- Left half of a pole's box in a fuse switch: 690 V, 63 A, 12 kV impulse, with switching arcs inside. Poles stand 25 mm apart.
- X forward, Y up from the rotor's axis. The right half closes at the pole's middle plane.
- Rotor: 24 mm journal.
- Four copper tongues in the middle plane, 8 x 2.28 mm, at 45°, 135°, 225° and 315°.
- Eight steel arc plates, 1.21 mm thick, radius 21 to 30, at 19° and 27° less than each tongue.
- Two cable clamps, 13.8 x 10 mm; screws tightened to 3 N m.
- Interlock: a 5 x 3.2 mm slide crosses at X 28, Y 27.6 to 32.6. Behind it a sprung pawl, 4.4 mm high, moves 6.5 mm along X at Y 28. A cover's leg enters from the front at Y 30 to 41.
- M3 tie screws at (-27.5, ±41.5) and (14, ±36.5), close to live copper.
- Fuse shroud: slips over the front as far as X 35. Two of its barbs, above and below, snap into this half's side at X 18.2 to 20.45.
- Earthed plate behind X -33: 14 mm insulation path.
- 90,000 a year.

Splitting the box in the plane of the contacts lets every part be laid in from one side, and the other half traps it. Injection-moulded PA6-GF30 V0 insulates and resists flame; the side wall is 2 mm, to save width in the 25 mm pitch.

- **Tongue slots:** ribs with slots 8.1 mm wide and 1.17 mm deep, half the copper's thickness plus 0.03 mm.
- **Arc plate slots:** 1.3 mm wide, with flared mouths that guide the plates in.
- **Clamp pockets:** they stop the clamps turning. At 3 N m the walls take about 3,000 / 13.8 = 217 N.
- **Tubular pegs:** 5.6 mm thick, reaching 9 mm into the other half. They line up the halves and sleeve the tie screws against live copper.
- **Skirt:** it runs between the rear pegs and overlaps the other half by 9 mm, so the path through the back seam is no longer straight. The back wall is 3.3 mm thick to carry it.
- **Pawl track:** ribs on the side wall, with a stop.

A slide in the mould cores the slot for the cover's leg.

The part in FreeCAD (millimetres):

```python
"""Left housing."""

import math

import FreeCAD as App
import Part
from FreeCAD import Vector

PITCH = 25
WALL = 2
DRAFT = 0.6
CORNER_R, RIB_R, SHUT_OFF = 1.2, 0.6, 3  # inside corners and rib roots of the mouldings; lean of the edges at which a mould's halves shut
SPLIT = 33
FRAME_D = 61
LOCK_Y = 27.6
LOCK_W = 5
LOCK_T = 3.2
LEG_X = -8
SHROUD_Z = 68
FUSE_CENTRES = 73
SHOULDER, PAD_X, TOWER_W, TOWER_H, JOURNAL_D = 44, 39, 19, 7, 24
TERMINAL = App.Placement(Vector(23.5, 53.3, 0), App.Rotation(Vector(0, 0, 1), 10))  # mouth of the screw hole, tilted so that a screwdriver clears the fuse cover
PEG_D, PEG_H, SKIRT, SKIRT_WALL = 5.6, 1, 9, 3.3
TIES = [(x, s * y) for x, y in ((-27.5, 41.5), (14, 36.5)) for s in (1, -1)]
TONGUE_W = 8
STRIP_T = 2.28
DRUM_T = 5.9
ARC_R = 21
ARC_ANGLES = [tongue - a for tongue in (45, 135, 225, 315) for a in (19, 27)]
HEAD_X, HEAD_D, HEAD_H, SCREW_L = -8.3, 9, 3.5, 14  # M6 terminal screw, sunk out of a finger's reach
PAWL_X = 9
PAWL_Y = 28
PAWL_W = 4.4
PAWL_Z = 6.3
PAWL_TOP = 35.5
CAGE_W = 10
CAGE_L = 10.5
CAGE_T = 1.9
FINGER_X = HEAD_X - SCREW_L
LOCK_SPRING_L = 11
SIDES = (1, -1)
SLIDE_X = FRAME_D - SPLIT


def rect(x0, x1, y0, y1):
    return [(x0, y0), (x1, y0), (x1, y1), (x0, y1)]


def inset(points, d):
    """The corners of a polygon whose sides move inward by d."""
    following = points[1:] + points[:1]
    area = sum(a.x * b.y - b.x * a.y for a, b in zip(points, following))
    d = math.copysign(d, area)
    corners = []
    for a, b, c in zip(points[-1:] + points[:-1], points, following):
        u, v = (b - a).normalize(), (c - b).normalize()
        k = d / (1 + u.dot(v))
        corners.append(Vector(b.x - k * (u.y + v.y), b.y + k * (u.x + v.x), b.z))
    return corners


def pad(corners, z0, z1, taper=DRAFT):
    """A pad or pocket from z0 that narrows toward z1 by its draft."""
    start = [Vector(x, y, z0) for x, y in corners]
    end = [Vector(p.x, p.y, z1) for p in inset(start, abs(z1 - z0) * math.tan(math.radians(taper)))]
    rings = [start[::-1], end]
    for i in range(len(start)):
        j = (i + 1) % len(start)
        rings.append([start[i], start[j], end[j], end[i]])
    faces = [Part.Face(Part.makePolygon(ring + ring[:1])) for ring in rings]
    return Part.makeSolid(Part.makeShell(faces))


def post(d, z0, z1, x=0, y=0):
    """A round pad or pocket."""
    height = abs(z1 - z0)
    end_r = d / 2 - height * math.tan(math.radians(DRAFT))
    return Part.makeCone(d / 2, end_r, height, Vector(x, y, z0), Vector(0, 0, z1 - z0))


def hollow(corners, z0, z1, radius=CORNER_R):
    """A pocket with round inside corners."""
    room = pad(corners, z0, z1)
    return room.makeFillet(radius, [e for e in room.Edges if abs(e.CenterOfMass.z - z0) > 0.1])


def rod(d, y, x0, x1):
    """A pin or hole along X."""
    return Part.makeCylinder(d / 2, x1 - x0, Vector(x0, y, 0), Vector(1, 0, 0))


def at_terminal(*shapes):
    """Shapes moved to the tilted frame of the terminal."""
    return [s.transformed(TERMINAL.toMatrix()) for s in shapes]


def around(shape, angles):
    """Copies of a shape turned about Z."""
    return [shape.rotated(Vector(0, 0, 0), Vector(0, 0, 1), a) for a in angles]


def pole_blank():
    """The outer form of a housing half."""
    front = SHROUD_Z - SPLIT
    steps = [(-SPLIT, 53), (-19, 53), (-19, SHOULDER), (front, SHOULDER)]
    body = pad(steps + [(x, -y) for x, y in steps[::-1]], 0, PITCH / 2)
    spigot = pad(rect(30, PAD_X, 0.1 - SHOULDER, SHOULDER - 0.1), 0, 10.9)  # spigot in the shroud, for creepage
    corners = [TERMINAL.multVec(Vector(x, y, 0)) for x, y in rect(-44, 0, -12, TOWER_H)]
    towers = [pad([(v.x, s * v.y) for v in corners], 0, TOWER_W / 2) for s in SIDES]
    return body.fuse([spigot] + towers).removeSplitter()


def rim_notches(out):
    """The openings for fuse contact, nut, screwdriver and cable at one end of a housing half, reaching so far out."""
    return [
        pad(rect(PAD_X - WALL - 0.1, PAD_X + out, 18.25, 27.25), 0, 3.2, SHUT_OFF),
        rod(9, FUSE_CENTRES / 2, 35, PAD_X + out),
    ] + at_terminal(
        rod(7.5, 0, HEAD_X, out),
        pad(rect(FINGER_X - CAGE_L, FINGER_X - STRIP_T, TOWER_H - 0.4, TOWER_H + out), 0, 4.1, SHUT_OFF),
    )


def pole_half(bore, back_wall):
    """What the two housing halves share."""
    side, rear = PITCH / 2, back_wall - SPLIT
    floor, grip = side - WALL, STRIP_T / 2 + 0.03

    half = pole_blank()
    half = half.cut(hollow([(rear, -3), (33, -3), (33, 42), (-21, 42), (-21, 51), (-31, 51), (-31, 43), (rear, 40)], 0, floor))
    half = half.cut(hollow(rect(30, PAD_X - WALL, -3, 42), 0, 9.2))
    half = half.fuse(pad(rect(35.2, 38, 17, 28.5), 9.5, 0)).removeSplitter()
    half = half.cut(pad(rect(34, 40, 18.4, 27.1), 0, grip, 0))  # slot for the fuse contact
    half = half.cut(rim_notches(1))
    half = half.cut(pad(rect(18, 20.5, SHOULDER, 62), TOWER_W / 2, TOWER_W / 2 - 1, 0))  # groove for the shroud's barb

    back, head = FINGER_X - CAGE_L - CAGE_T - 1.8, HEAD_X + HEAD_H + 0.1
    half = half.cut(at_terminal(hollow([(-48, -13), (-1.8, -13), (-1.8, -7), (back, -7), (back, 5.2), (-48, 5.2)], 0, 7.5)))
    half = half.fuse(at_terminal(pad([(back - 0.2, -7.2), (-25.5, -7.2), (-25.5, -5.4), (back - 0.2, -4.5)], floor + 0.5, 0))).removeSplitter()
    half = half.cut(at_terminal(
        hollow(rect(FINGER_X + 0.05 - CAGE_L - CAGE_T, head - 1.5, -5.25, 5.25), 0, CAGE_W / 2 + CAGE_T + 0.2, 0.4),  # clears the box clamp's cut edges
        pad(rect(FINGER_X - STRIP_T - 0.1, FINGER_X + 0.1, -8, 0), 0, 4.1),
        pad(rect(FINGER_X - CAGE_L, FINGER_X - STRIP_T, 0, TOWER_H - 1.2), 0, 4.1),  # cable entry; its finger guard is broken out for cables that fill it
        Part.makeCylinder(2.5, 3, Vector(FINGER_X - STRIP_T - 2.8, 5, 0), Vector(0, 1, 0)),
        rod(HEAD_D + 0.3, 0, HEAD_X, head),
        pad(rect(-3.1, -1.5, -5.25, 5.25), 0, 6.8),
    ))
    half = half.fuse([post(8.4, floor + 0.5, 0, x, y) for x, y in TIES[::2]]).removeSplitter()

    half = half.common(Part.makeBox(200, 100, 100, Vector(-100, 0, -50)))
    half = half.fuse(half.mirror(Vector(0, 0, 0), Vector(0, 1, 0))).removeSplitter()

    half = half.fuse(post(bore + 4, floor + 0.5, DRUM_T + 0.2)).removeSplitter()
    half = half.cut(post(bore + 0.3, DRUM_T, side))

    tongues = (45, 135, 225, 315)
    half = half.fuse(around(pad(rect(27.8, 30, -5.7, 5.7), floor + 0.5, 0), tongues)).removeSplitter()  # ribs that hold the tongues, with 0.03 mm play on each face
    roots = [e for e in half.Edges
             if abs(e.CenterOfMass.z - floor) < 0.01
             and 15 < abs(e.CenterOfMass.x) < 26 and 15 < abs(e.CenterOfMass.y) < 26]
    half = half.makeFillet(RIB_R, roots)
    half = half.cut(around(pad(rect(27, 31, -TONGUE_W / 2 - 0.05, TONGUE_W / 2 + 0.05), 0, grip, 0), tongues))

    middle = sum(ARC_ANGLES[:2]) / 2
    block = pad([(19.3, -3.5), (32, -4.5), (32, 4.5), (19.3, 3.5)], floor + 0.5, 6.3)
    half = half.fuse(around(block, [middle + a for a in (0, 90, 180, 270)])).removeSplitter()
    half = half.cut(around(pad(rect(ARC_R - 0.05, ARC_R + 9.05, -0.65, 0.65), 6.3, 10.05, 0), ARC_ANGLES))
    half = half.cut(around(pad(rect(ARC_R - 0.65, ARC_R + 9.65, -1.25, 1.25), 6.3, 7.3, 35), ARC_ANGLES))  # gathers the plate as the pole is closed
    return half


root, low, high, seat = PITCH / 2 - 1, PAWL_Y - PAWL_W / 2 - 0.15, PAWL_Y + PAWL_W / 2 + 0.15, PAWL_X - LOCK_SPRING_L + 0.03

housing = pole_half(JOURNAL_D, SKIRT_WALL)
slide_window = pad(rect(SLIDE_X - 0.1, SLIDE_X + LOCK_T + 0.3, LOCK_Y - 0.15, LOCK_Y + LOCK_W + 0.15), PITCH / 2 - WALL - RIB_R, PITCH / 2, 0)
housing = housing.cut(slide_window)
housing = housing.fuse(pad(rect(-30.85, -29.75, -TIES[0][1], TIES[0][1]), 0, -SKIRT)).removeSplitter()  # from peg to peg: 14 mm from live copper to the back plate
track = pad([(seat - 1.5, low - 1.5), (SLIDE_X + 1.5, low - 1.5), (SLIDE_X + 1.5, LOCK_Y - 0.4), (SLIDE_X - 0.2, LOCK_Y - 0.4), (SLIDE_X - 0.2, low), (seat, low),
             (seat, high), (17, high), (17, 35), (11, 35), (11, high + 1.4), (seat - 1.5, high + 1.4)], root, PAWL_Z)  # the pawl's track and stop
housing = housing.fuse([track, pad(rect(17, SLIDE_X + LOCK_T, PAWL_TOP + 0.15, PAWL_TOP + 1.6), root, 9.3)]).removeSplitter()

pegs = []  # pegs that also insulate the tie screws
for x, y in TIES:
    seam_angle = math.copysign(20, y)
    pegs.append(post(PEG_D, 0, -SKIRT, x, y).rotated(Vector(x, y, 0), Vector(0, 0, 1), seam_angle))
housing = housing.fuse(pegs).removeSplitter()
housing = housing.fuse([post(PEG_D, PITCH / 2, PITCH / 2 + PEG_H, x, y) for x, y in TIES]).removeSplitter()
housing = housing.cut([post(3.65, PITCH / 2 + PEG_H, -SKIRT, x, y) for x, y in TIES])
housing = housing.cut(Part.makeBox(4, 41.8 - 29.7, 2.8, Vector(36, 29.7, -LEG_X - 1.4)))  # for the cover's leg

result = housing.removeSplitter()
Part.show(result)
```
